Stiffener for the corner between a robot's steel column and its floor plate. The column's face is upright and flat, and the plate's top is level; both are mild steel and the stiffener is welded to both. From the column's face to the plate's edge is 148 mm. The column is 462 mm tall.

When the arm hits a stop, the plate's edge loads each stiffener with up to 6 kN, up or down. Operators walk past and brush against it. The whole stand is painted after welding. Four per robot, 1,200 a year.

A flat triangle standing on edge carries this best, since the load bends it in its own plane. It is laser cut from 9.53 mm S235, which welds to both neighbours without special care.

The foot is 120 mm long and leaves 28 mm of floor plate for the weld to run round its end. The upright edge is 160 mm. There the load gives 6 kN × 148 mm over 9.53 × 160² / 6 mm³, about 22 MPa, so the welds decide and not the plate.

Both tips are cut off 15 mm wide: a sharp point would burn away in welding and catch clothing. Tumbling takes the burr off the cut edges before welding. The inner corner is left square, so the column's own weld has to stop on each side of it.

The model, in build123d:

```python
"""Foot gusset, lying on its side: x runs out from the column's face, y up from the floor plate's top, z through the thickness."""

from build123d import *

X = Vector(1, 0, 0)
Y = Vector(0, 1, 0)


def facing(out, x=0, y=0, z=0):
    """The plane through a point that looks along out."""
    return Plane((x, y, z), x_dir=Y if abs(out.X) > 0.99 else X - out * out.X, z_dir=out)


PITCH = {3: 0.5, 4: 0.7, 5: 0.8, 6: 1, 8: 1.25, 10: 1.5, 12: 1.75, 16: 2}
RUN_OUT = 2.5  # pitches of drilled hole under a blind thread
GUSSET = 9.53
FOOT_GUSSET = [(0, 0), (120, 0), (120, 15), (15, 160), (0, 160)]


def broken(profile):
    """A turned outline with its chamfers drawn out, as (radius, z)."""
    points, result = [Vector(c[0] / 2, c[1]) for c in profile], []
    for k, (corner, p) in enumerate(zip(profile, points)):
        near = (points[k - 1], points[(k + 1) % len(points)])
        result += [p + (q - p).normalized() * corner[2] for q in near] if len(corner) > 2 else [p]
    return [(p.X, p.Y) for p in result]


def flat(outline):
    """A face from corners, rounded where they have a radius."""
    points = [c[:2] for c in outline]
    area = sum(a[0] * b[1] - a[1] * b[0] for a, b in zip(points, points[1:] + points[:1]))
    with BuildSketch() as sketch:
        Polygon(*(points if area > 0 else points[::-1]), align=None)
        for x, y, radius in (c for c in outline if len(c) > 2):
            fillet(sketch.vertices().sort_by_distance((x, y, 0))[0], radius)
    return sketch.sketch


def turned(profile, at=Plane.XY, mode=Mode.ADD):
    """Revolves a turned outline about a plane's normal."""
    revolve(Plane(at.origin, at.x_dir, -at.y_dir) * flat(broken(profile)), Axis(at.origin, at.z_dir), mode=mode)


def unreamed(d):
    """The stock drill that goes before a reamer."""
    return d - (0.2 if d <= 13 else 0.5)


def hole_steps(holes):
    """Diameters and depths of a hole; a port is a short thread with its tap drill carried through."""
    if holes.kind == "port":
        return [(holes.d, 1.5 * holes.d), (round(holes.d - PITCH[holes.d], 1), holes.depth)]
    if holes.kind == "tap" and not holes.through:
        return [(holes.d, holes.depth), (round(holes.d - PITCH[holes.d], 1), holes.depth + RUN_OUT * PITCH[holes.d])]
    if holes.kind == "ream" and not holes.through:
        return [(holes.d, holes.depth), (unreamed(holes.d), holes.depth + 1)]
    return [(holes.d, holes.depth)]


def drilled(*patterns):
    tools = []
    for holes in patterns:
        profile = [(0, 0)]
        for d, depth in hole_steps(holes):
            profile += [(d, profile[-1][1]), (d, -depth)]
        with BuildPart() as hole:
            turned(profile + [(0, profile[-1][1])])
        tools += [facing(holes.out, *spot) * hole.part for spot in holes.spots]
    add(tools, mode=Mode.SUBTRACT)


outline = flat(FOOT_GUSSET)
thickness = GUSSET
cutouts = ()
holes = ()

with BuildPart() as plate:
    with BuildSketch():
        add(outline)
        for cutout in cutouts:
            add(cutout, mode=Mode.SUBTRACT)
    extrude(amount=thickness)
    if holes:
        drilled(*holes)

result = plate.part
```
